Design the floor of an air shower's side case, which shuts the blowers' suction room against the building's floor so that no dust is drawn in from below. It fits up into skins that leave 1,998 x 248 mm, with 3 mm inside radii at the upright corners, and carries a welded steel bar across it 780 mm to each side of its centre; each bar has M10 floor anchors at 70 mm and tapped M8 levelling bolts at 95 mm in front of and behind the centreline, and all of them go down through the pan. A case with its share of roof and doors weighs about 340 kg, or 3.3 kN, which rests on the four levelling bolts; the spray gun reaches the room's far corners poorly, and the yearly need is 400.

Two jobs meet here: a tight floor, and a place for the bars on which the case stands. The pan is laser-cut and folded from 1.5 mm galvanised steel, so corners that the paint misses still have zinc.

Its 25 mm flanges stand up inside the skins, where they are welded and can be caulked, and its underside stays level with the skins' lower edges. The corners are relieved by 4.5 mm to clear the skins' 3 mm bends.

All eight holes are 12 mm. For the M10 anchors that leaves 1 mm all round. The levelling bolts are only M8, but their thread is in the bar above, so the pan just has to stay clear of them, by 2 mm all round. The case's weight therefore goes from bar to bolt, at 3,300 / 4 = 825 N on average, and no thread has to hold in thin sheet. Between neighbouring holes, 13 mm of metal remains.

CAD program (FreeCAD, mm):

```python
"""Base pan."""

import math

import FreeCAD as App
import Part
from FreeCAD import Vector

LENGTH = 2000
CASE = 250  # thickness of a side case
SHEET = 1.0
STOUT = 1.5
BEND = 3  # inside radius of the pan's bends
FLANGE = 25  # height of the welding flanges, from the underside
CLEAR = {3: 3.4, 4: 4.5, 5: 5.5, 6: 6.6, 8: 9, 10: 12}  # clearance holes


def grid(xs, ys):
    return [(x, y) for x in xs for y in ys]


def row(pitch, count, middle=0):
    return [middle + pitch * (k - (count - 1) / 2) for k in range(count)]


def grown(size, by):
    return size[0] + 2 * by, size[1] + 2 * by


DECK = (LENGTH - 2 * SHEET, CASE - 2 * SHEET)
FOOT_XS = row(1560, 2)
ANCHORS, JACKS = grid([0], row(140, 2)), grid([0], row(190, 2))  # in each foot bar: M10 floor anchors and M8 levelling bolts


def channel(wide, high, t, r):
    """The section of a channel in the XZ plane, open at the top; r: inside radius."""
    w = wide / 2
    outer = r + t
    bend = w - outer  # centres of the bends are at x = -bend and x = bend

    def line(x1, z1, x2, z2):
        return Part.LineSegment(Vector(x1, 0, z1), Vector(x2, 0, z2)).toShape()

    def corner(side, radius):
        k = radius * math.sqrt(0.5)
        return Part.Arc(
            Vector(side * (bend + radius), 0, outer),
            Vector(side * (bend + k), 0, outer - k),
            Vector(side * bend, 0, outer - radius),
        ).toShape()

    return Part.Face(Part.Wire([
        line(-w, high, -w, outer),
        corner(-1, outer),
        line(-bend, 0, bend, 0),
        corner(1, outer),
        line(w, outer, w, high),
        line(w, high, w - t, high),
        line(w - t, high, w - t, outer),
        corner(1, r),
        line(bend, t, -bend, t),
        corner(-1, r),
        line(t - w, outer, t - w, high),
        line(t - w, high, -w, high),
    ]))


def along_y(section, length):
    return section.translated(Vector(0, -length / 2, 0)).extrude(Vector(0, length, 0))


def along_x(section, length):
    return along_y(section, length).rotated(Vector(0, 0, 0), Vector(0, 0, 1), 90)


def tray(size, high, t, r):
    """A pan on z = 0 with four flanges and relieved corners."""
    floor = grown(size, -r - t)
    sides = along_y(channel(size[0], high, t, r), floor[1])
    ends = along_x(channel(size[1], high, t, r), floor[0])
    return sides.fuse(ends).removeSplitter()


def holes(part, d, spots, reach=5):
    return part.cut([Part.makeCylinder(d / 2, 2 * reach, Vector(x, y, -reach)) for x, y in spots])


def moved(spots, to):
    return [(x + to[0], y + to[1]) for x, y in spots]


pan = tray(DECK, FLANGE, STOUT, BEND)
for x in FOOT_XS:
    pan = holes(pan, CLEAR[10], moved(ANCHORS + JACKS, (x, 0)))

result = pan
Part.show(result)
```
